This piece stands a motor on the end of a moving beam, in line with the shaft it drives. Heights are from the face it stands on, along that shaft.
- The face is a 48 mm square plate with a 19 mm eye, 5 mm thick. Four M4 screws on a 36 mm square pass through it into the housing behind.
- A 12 mm shaft comes out 20 mm.
- The coupling is 30 mm in diameter, from 9 to 45 mm high. Its upper hub starts at 28.8 mm.
- The motor has a NEMA 23 flange: M4 screws on a 47.14 mm square, 38.1 mm pilot. Its 21 mm shaft must enter that hub by at least 10 mm.
- The coupling's clamp screws must be reachable with the motor on.
- Loads: 1.2 N m of torque and a 0.7 kg motor.
- 500 a year.

The motor's shaft has to end between 28.8 and 35 mm up. Its flange at 55 mm puts that end at 34 mm, 11 mm into the hub.

A box extrusion of 6063-T6 gives floor, roof and two walls in one piece, open at both ends for the coupling's clamp screws. The walls are 5.5 mm and the decks 7 mm. Its saw cuts slant, from 46 mm wide at the foot to 56 mm under the motor, close to the parts it meets.

Two centrings keep the shafts in line: an 18.94 mm spigot in the plate's eye, and a 38.14 mm bore round the motor's pilot. The coupling can also be lowered through that bore. Holes in the roof, 7.6 mm wide, let the M4 foot screws and their key through from above. The shaft passes the floor through a 14 mm eye.

The part in build123d (millimetres):

```python
"""Motor mount. An open box between the bearing plate and the NEMA 23 flange."""

from build123d import *

LEAD_IN = 0.5
EDGE_BREAK = 0.3
PITCH = {3: 0.5, 4: 0.7, 5: 0.8, 6: 1.0}
CLEAR = {3: 3.4, 4: 4.5, 5: 5.5, 6: 6.6}
COUNTERBORE = {3: 6, 4: 7.6, 5: 10}
TAP_RUNOUT = 2  # pitches of core hole under a blind thread
PLATE_SCREWS = 36
PLATE_EYE = 19
MOTOR_SCREWS = 47.14
MOTOR_PILOT = 38.1
PILOT_BORE = MOTOR_PILOT + 0.04
MOTOR_SCREW = 4
MOUNT_W, MOUNT_H, MOUNT_FOOT, MOUNT_WALL, MOUNT_DECK = 56, 55, 46, 5.5, 7
MOUNT_EYE, MOUNT_SPIGOT, MOUNT_PILOT, MOUNT_THREAD = 14, PLATE_EYE - 0.06, 1.5, 8.5
MOUNT_WELL, MOUNT_SEAT = (35, 4.5), 4
SIDES = (-1, 1)
DOWN = (Align.CENTER, Align.CENTER, Align.MAX)


def symmetric(half):
    """The corners of an outline from those of its right half, listed upward."""
    return [*half, *[(-x, z) for x, z in reversed(half)]]


def corners(across, along):
    return [(i * across / 2, j * along / 2) for i in SIDES for j in SIDES]


def tapped_hole(size, depth):
    """A blind thread with its core hole, down from each current location."""
    blind_hole(size, depth)
    drilled_hole(size - PITCH[size], depth + TAP_RUNOUT * PITCH[size])


def drilled_hole(diameter, depth):
    blind_hole(diameter, depth)
    with Locations((0, 0, -depth)):
        Cone(0, diameter / 2, 0.3 * diameter, align=DOWN, mode=Mode.SUBTRACT)


def blind_hole(diameter, depth):
    Cylinder(diameter / 2, depth, align=DOWN, mode=Mode.SUBTRACT)


def lead_in(diameter, size=LEAD_IN):
    """The chamfer at the mouth of a bore, down from each current location."""
    Cone(diameter / 2 - size, diameter / 2 + size, 2 * size, align=DOWN, mode=Mode.SUBTRACT)


def mount_section():
    with BuildSketch(Plane.YZ) as section:
        with Locations((0, -MOUNT_PILOT)):
            Rectangle(MOUNT_W, MOUNT_H + MOUNT_PILOT, align=(Align.CENTER, Align.MIN))
        with Locations((0, MOUNT_H / 2)):
            RectangleRounded(MOUNT_W - 2 * MOUNT_WALL, MOUNT_H - 2 * MOUNT_DECK, 0.8, mode=Mode.SUBTRACT)
    return section.sketch


with BuildPart() as mount:
    extrude(mount_section(), MOUNT_W / 2, both=True)
    with BuildSketch(Plane.XZ):
        Polygon(*symmetric([(MOUNT_FOOT / 2, 0), (MOUNT_W / 2, MOUNT_H)]), align=None)
    extrude(amount=MOUNT_W, both=True, mode=Mode.INTERSECT)
    Cylinder(MOUNT_SPIGOT / 2, MOUNT_PILOT, align=DOWN)
    chamfer(mount.edges().group_by(Axis.Z)[0], EDGE_BREAK)
    Hole(MOUNT_EYE / 2)
    with Locations((0, 0, MOUNT_DECK)):
        blind_hole(*MOUNT_WELL)
    with Locations((0, 0, MOUNT_H)):
        blind_hole(PILOT_BORE, MOUNT_DECK)
        lead_in(PILOT_BORE)
        with Locations(*corners(PLATE_SCREWS, PLATE_SCREWS)):
            CounterBoreHole(CLEAR[4] / 2, COUNTERBORE[4] / 2, MOUNT_H - MOUNT_SEAT)
        with Locations(*corners(MOTOR_SCREWS, MOTOR_SCREWS)):
            tapped_hole(MOTOR_SCREW, MOUNT_THREAD)

result = mount.part
```
